A robot joint's brake has a flat steel star that must slip on the motor shaft under shock, and this part gives it a friction face that turns with the shaft. The shaft is 24 mm in diameter with two flats 22.5 mm apart; the star's hub is 32 mm across with a 24.3 mm bore; a wave spring, 24 by 36 mm, presses the stack with 440 N between two circlips. One part lies on each side of the star and a third under the spring's far end, which it reaches through a 40 mm hole in the housing, and the three together may take up to 4 mm of length. The star slips at up to 2.3 Nm, shared by its two faces, in a dry enclosure. With three to a brake and three such brakes in an arm, 13,500 are needed a year.

If the washer could turn on the shaft, the star would drag it against the spring or the circlip. So its hole copies the shaft: 24.1 mm round, with flats 22.6 mm apart.

It is 36 mm across, which supports the whole spring and covers the star's 32 mm hub.

Each washer beside the star takes half the torque, 1.15 Nm. On two flats about 8.3 mm long and 1 mm thick, that presses the loaded halves with roughly 100 MPa at their ends, which hard spring steel bears easily. Three washers of 1 mm use 3 mm of the stack.

At 13,500 a year a stamping tool pays its way: one stroke cuts outside and hole from hard strip. Tumbling takes off the burr, which would otherwise score the star, and the washers are then blackened.

The model, in build123d:

```python
"""Large brake washer."""

from math import radians, tan
from types import SimpleNamespace as Sizes
from build123d import *

WRIST_STEP = 94.65
LARGE = Sizes(
    name="Large", rated=108, peak=150,
    r=58, port_r=57.3, blend=12, wall=3.5, centre=65.2, side=70.65,  # barrel and side branch
    rim=38, top=65.5, top_tilt=7, band=4, bead=1.5,  # cap: heights over the centre
    crown=((0, 0), (1.3, 0.25), (2.8, 0.5), (4.7, 0.73), (7, 0.89), (9.8, 0.975), (13, 1)),  # inset, share of the height
    post_r=49, posts={45: 16, 135: 6, 225: 6, 315: 16},  # angle of each cap screw: length of its standoff
    flange_d=115.5, flange_t=3.5, mouth_z=8.5,
    screw=4, coupling_d=100, coupling_step=30, coupling_length=12, washer=(8, 0.8), twist=8, pilot_d=88, pilot_h=1.5,  # keyhole coupling
    mouth_d=112.6, slide_bore=109.5, slide_top=13,  # slide ring and its room
    gear_d=110, gear_circle=102, gear_screws=12, gear_screw=35, race_d=90, race_z=19, spline_z=38, plate_z=41, seat_z=46,  # size 25 gear
    ring_d=85, ring_bore=64, ring_circle=77, ring_screws=16, ring_screw=25, ring_head_z=4, ring_z=10, ring_top=20, ring_lip=(89, 13), cord=1.5, ring_seal=67, plate_seal=93,
    bearing=(25, 37, 7), bearing_name="6805", front_z=4.5, rear_z=43.5, abutment=27.4, seal=(30, 40, 4), seal_z=37.5, plate_wall=3,
    shaft_d=24, shaft_bore=20, flats=22.5, cam_seat=28, guide_bore=15, steady=(17, 23, 4), steady_name="6703",
    stator_d=84, gap_d=48, stack=(53, 73), coil=6, slots=18, poles=16, shelf_z=55, deck_z=83, deck_hole=40, lead_y=14, lead_hole=7,  # motor
    star_r=45.6, star_hub=32, spokes=3, spoke_root=11, spoke_blend=8, spoke_window=(19, 33.5), pin=(47, 90), clip=(22.9, 1.2, 30), shim=(36, 1),  # brake
    clutch=(0.5, 440),  # its wave spring's strip and newtons: at friction 0.15 the star slips at 1.9 N m, 1.5 to 2.3 over all tolerances; the full load puts 1.05 on it
    hub_d=32, hub_angle=200, disc_d=56, disc_bore=27, head_angle=270, magnet_d=30, magnet_angle=240, sensor_angle=180, cover_r=31,  # encoders
    board_r=53.5, board_flat=46, heat_pads=(67, 113), power_wire="AWG18 PTFE flex", phase_wire="AWG16 PTFE", phase_amps=11.7, slack=(26, 7), arches=(51, 65), tails=(58, 60), leads=(71, 19, 16, 25),
    sockets={"J1": (39, 12), "J2": (39, -7), "J3": (39, -35), "J4": (39, -23), "J5": (39, 31.5), "J6": (44, 64), "J7": (42, 241), "J8": (40, 180), "J9": (41, -61)},
)
SMALL = Sizes(
    name="Small", rated=14, peak=28,
    r=37.5, port_r=37, blend=8, wall=3, centre=47.3, side=WRIST_STEP - 47.3,
    rim=24, top=54, top_tilt=0, band=4, bead=1.4,
    crown=((0, 0), (0.5, 0.2), (1, 0.4), (1.6, 0.6), (2.4, 0.77), (4, 0.9), (6.5, 0.975), (9.5, 1)),
    post_r=30, posts={60: 8, 180: 8, 300: 8},
    flange_d=75, flange_t=3, mouth_z=7.5,
    screw=3, coupling_d=62, coupling_step=36, coupling_length=10, washer=(6, 0.5), twist=10, pilot_d=52, pilot_h=1.5,
    mouth_d=72, slide_bore=69.7, slide_top=9.5,
    gear_d=70, gear_circle=64, gear_screws=8, gear_screw=25, race_d=54, race_z=13, spline_z=26.5, plate_z=29, seat_z=32,  # size 14 gear
    ring_d=50, ring_bore=36, ring_circle=44, ring_screws=8, ring_screw=16, ring_head_z=3, ring_z=7.5, ring_top=13.5, ring_lip=(53, 9.5), cord=1, ring_seal=37.5, plate_seal=56,
    bearing=(15, 24, 5), bearing_name="6802", front_z=3.5, rear_z=29.5, abutment=17, seal=(19, 27, 4), seal_z=24, plate_wall=2.2,
    shaft_d=14, shaft_bore=11, flats=12.8, cam_seat=17, guide_bore=8, steady=(10, 15, 4), steady_name="6700",
    stator_d=50, gap_d=27, stack=(36.5, 48.5), coil=3.5, slots=12, poles=10, shelf_z=39, deck_z=56, deck_hole=26, lead_y=9, lead_hole=5,
    star_r=26.7, star_hub=19, spokes=4, spoke_root=5.5, spoke_blend=4, spoke_window=(), pin=(28.5, 120), clip=(13.4, 1, 18), shim=(21, 0.5),
    clutch=(0.22, 100),  # slips at 26 N m on the joint, 21 to 32 over all tolerances; the full load puts 13 on it, and the gear bears 36
    hub_d=21, hub_angle=245, disc_d=36, disc_bore=18, head_angle=245, magnet_d=20, magnet_angle=150, sensor_angle=157, cover_r=19,
    board_r=33.5, board_flat=30, heat_pads=(), power_wire="AWG22 PTFE flex", phase_wire="AWG22 PTFE", phase_amps=2.5, slack=(17, 5.5), arches=(39, 49), tails=(60, 55), leads=(65, 14, 12, 18),
    sockets={"J1": (24.5, 9), "J2": (24.5, -17), "J3": (22.6, -41), "J4": (28.6, -39.5), "J5": (25, 40), "J6": (27, 86), "J7": (27.5, 203), "J8": (28, 157)},
)
SEAL_CONE = 20
ROTOR_GAP = 1
SPACER_PROUD = 0.3
BOARD_LIFT = 8
BOARD_T = 1.6
COVER_LIFT = 16
STAR_LIFT = 3
STAR_T = 1.5
WASHER_PLAY = 0.1
WAVE_H = 5.5
HUB_TOP = 18.5
MAGNET_NOSE = 0.4
CODE_INSET, CODE_DENSITY = 2, 40  # the track's middle from the disc's rim, and lines for each mm of its radius: one pitch, so one read head for both discs
UP = (Align.CENTER, Align.CENTER, Align.MIN)
CUT = Mode.SUBTRACT
for size in (LARGE, SMALL):
    size.rim_z = size.centre + size.rim
    size.star_z = size.deck_z + STAR_LIFT
    size.board_z = size.deck_z + BOARD_LIFT
    size.parts_z = size.board_z + BOARD_T
    size.cover_z = size.parts_z + COVER_LIFT
    size.lead_z = size.stack[1] + size.coil / 2
    size.wave_z = size.star_z - size.shim[1] - WAVE_H
    size.shim_zs = (size.wave_z - size.shim[1], size.star_z - size.shim[1], size.star_z + STAR_T)
    size.clip_zs = (size.shim_zs[0] - size.clip[1], size.shim_zs[2] + size.shim[1])
    size.track_top = size.rear_z - (size.seal[0] - size.abutment) / 2 / tan(radians(SEAL_CONE))
    size.spacer_z, size.seat_end = size.rear_z + size.bearing[2], size.stack[0] - SPACER_PROUD
    size.nose_d, size.nose_z = size.bearing[1] + 2 * size.plate_wall, size.stack[0] - ROTOR_GAP
    size.code_lines = round(CODE_DENSITY * (size.disc_d / 2 - CODE_INSET))
    size.guide_d = size.steady[0]
    size.magnet_z = size.deck_z + HUB_TOP + MAGNET_NOSE
    size.thread = 2.5 * size.screw
    size.head_r = size.disc_d / 2 + 2.5
    size.sensor_r = size.magnet_d / 2 + 1.5
s = LARGE

with BuildPart() as piece:
    Cylinder(s.shim[0] / 2, s.shim[1], align=UP)
    with BuildSketch():
        Circle((s.shaft_d + WASHER_PLAY) / 2)
        Rectangle(s.flats + WASHER_PLAY, s.shim[0], mode=Mode.INTERSECT)
    extrude(amount=s.shim[1], mode=CUT)

result = piece.part
```
